Where a valve's stem leaves the vacuum space, something must keep its steel collar from rubbing on the steel housing and guide its lower end. Measured up from the top of the 23 mm collar, the housing has a shoulder at 1 mm inside a 23.5 mm recess, then an 18 mm hole up to 3.5 mm, and the stem is 15.94 mm; springs pull the collar up with 0.9 kN while the stem makes quarter turns. The space above, under an O-ring, must be open to the vacuum below, no grease can be relied on, the valve is baked at 150 °C, and 2,000 are needed a year.

One PTFE piece can be both thrust washer and bearing, and it runs dry in vacuum. A flange 23 mm across and 1 mm thick lies between collar and shoulder. It bears on the ring from 18 to 23 mm, 161 mm², so 0.9 kN gives 5.6 MPa, moderate for PTFE held in a recess.

The sleeve above it is 17.94 mm outside and 16 inside, a wall of just under 1 mm, and fills the 3.5 mm of height. It has 0.06 mm play on both sides.

A slit 1.5 mm wide cuts through one side over the full height. It is the path by which the room under the O-ring is pumped, and it lets the bush grow round its circumference when hot without seizing on the stem. The bush is turned from sintered tube, then slit.

The part in build123d (millimetres):

```python
"""Stem bush. Thrust washer and lower bearing in one. The slit vents the room under the O-ring, and lets the bush grow when baked."""

from build123d import *

COLLAR_D = 23
BUSH_D, BUSH_L, BUSH_FLANGE_T, SLIT_W = 18, 3.5, 1, 1.5
STEM_D, STEM_PLAY = 16, 0.06
ON_BASE = (Align.CENTER, Align.CENTER, Align.MIN)

with BuildPart() as bush:
    Cylinder(COLLAR_D / 2, BUSH_FLANGE_T, align=ON_BASE)
    Cylinder((BUSH_D - STEM_PLAY) / 2, BUSH_L, align=ON_BASE)
    Hole(STEM_D / 2)
    Box(COLLAR_D, SLIT_W, BUSH_L, align=(Align.MIN, Align.CENTER, Align.MIN), mode=Mode.SUBTRACT)

result = bush.part
```
